- Job: joins the two floor beams of a wheeled walking frame and carries its lifting column.
- Datum: midway between the beams, level with their undersides, on the column's centreline.
- Beams: inner faces at 340 mm to each side, 70 mm high; welded joints.
- Column: two uprights of 50 x 50 mm tube stand on top, centred 183.5 mm to each side.
- Lift: its lower pin lies 109 mm ahead of the datum and 30 mm up, between two welded lugs 6.35 mm thick with 26 mm between them.
- Below: a sheet cap is held by three M4 screws, at the middle and 130 mm to each side.
- Load: the lift's rated 3,000 N, pushing down on the lugs.
- Indoors, wiped down daily; 60 a year.

The 3,000 N lands in the middle of a 680 mm span, and ahead of it, so the piece is both bent and twisted. A closed tube suits both. I choose 50 x 50 x 2 mm S235, which welds readily and gives the 50 mm uprights a seat of their own width.

Taken as simply supported, the middle sees 3,000 x 680 / 4 = 510 N m. The middle screw hole weakens the lower wall there, leaving about 5,200 mm³, so the bending stress is about 98 MPa. The twist is 3,000 x 109 = 327 N m, half of it to each beam, and adds about 18 MPa of shear. Together they come to about 103 MPa, well under the steel's 235 MPa.

The tube is sawn square to 680 mm, so it butts against both beams. A 2 mm wall is thin for an M4 thread, so the underside has three 6 mm holes for rivet nuts. Each has a 1 mm chamfer that lets the nut's head sit flush under the cap.

The part in build123d (millimetres):

```python
"""Crossmember. The origin is on the tube's axis, 25 mm above the brief's datum; Y runs along the tube, Z is up and the lift lies toward -X."""

import math
from build123d import *

WALL = 2
TUBE_R = 4
RIVET_NUT_D = 6
RIVET_NUT_LIP = 1
TRACK = 370  # middle to each beam
BEAM_W = 60
SPINE = 50
CROSS_L = 2 * TRACK - BEAM_W
CAP_SCREW_Y = (-130, 0, 130)
ADD = Mode.ADD
CUT = Mode.SUBTRACT


def facing(point, way, x_dir=None):
    return Location(Plane(origin=point, x_dir=x_dir, z_dir=way) if x_dir else Plane(origin=point, z_dir=way))


def spot(axis, level, uv):
    return {"X": (level, *uv), "Y": (uv[0], level, uv[1]), "Z": (*uv, level)}[axis]


def rods(d, span, at=((0, 0),), axis="Z", mode=ADD):
    with Locations(*[facing(spot(axis, sum(span) / 2, p), spot(axis, 1, (0, 0))) for p in at]):
        Cylinder(d / 2, abs(span[1] - span[0]), mode=mode)


def holes(d, span, at=((0, 0),), axis="Z"):
    rods(d, span, at, axis, CUT)


def lead_in(d, size, span, at=((0, 0),), axis="Z"):
    """A 45 degree chamfer on the mouth, at span[0], of holes that run toward span[1]."""
    with Locations(*[facing(spot(axis, span[0], p), spot(axis, span[1] - span[0], (0, 0))) for p in at]):
        Cone(d / 2 + size, d / 2, size, align=(Align.CENTER, Align.CENTER, Align.MIN), mode=CUT)


def prism(sketch, span, axis="Z", mode=ADD):
    plane = {"X": Plane.YZ.offset(min(span)), "Y": Plane.XZ.offset(-max(span)), "Z": Plane.XY.offset(min(span))}[axis]
    extrude(plane * sketch, abs(span[1] - span[0]), dir=plane.z_dir, mode=mode)


def rounding(before, corner, after, r):
    """Start, middle and end of the arc that rounds a corner."""
    c = Vector(*corner[:2])
    a, b = (Vector(*before[:2]) - c).normalized(), (Vector(*after[:2]) - c).normalized()
    half = math.radians(a.get_angle(b)) / 2
    return c + a * r / math.tan(half), c + (a + b).normalized() * (r / math.sin(half) - r), c + b * r / math.tan(half)


def outline(corners):
    """A closed sketch through corners (u, v), or (u, v, radius) where they are rounded."""
    arcs = [rounding(corners[k - 1], c, corners[(k + 1) % len(corners)], c[2]) if len(c) > 2 else (Vector(*c),) for k, c in enumerate(corners)]
    with BuildSketch() as sketch:
        with BuildLine():
            for before, arc in zip(arcs[-1:] + arcs, arcs):
                if (before[-1] - arc[0]).length > 1e-6:
                    Line(before[-1], arc[0])
                if len(arc) > 1:
                    ThreePointArc(*arc)
        make_face()
    return sketch.sketch


def panel(u, v, r):
    return outline([(u[0], v[0], r), (u[1], v[0], r), (u[1], v[1], r), (u[0], v[1], r)])


def pad(w, h, r):
    return panel((-w / 2, w / 2), (-h / 2, h / 2), r)


def tube(w, h, span, axis, wall=WALL, r=TUBE_R):
    prism(pad(w, h, r), span, axis)
    prism(pad(w - 2 * wall, h - 2 * wall, r - wall), span, axis, CUT)


def about(size):
    return -size / 2, size / 2


def rivet_nut_holes(face, at, axis="Z", d=RIVET_NUT_D):
    holes(d, (face, 0), at, axis)
    lead_in(d, RIVET_NUT_LIP, (face, 0), at, axis)


with BuildPart() as p:
    tube(SPINE, SPINE, about(CROSS_L), "Y")
    rivet_nut_holes(-SPINE / 2, [(0, y) for y in CAP_SCREW_Y])

result = p.part
```
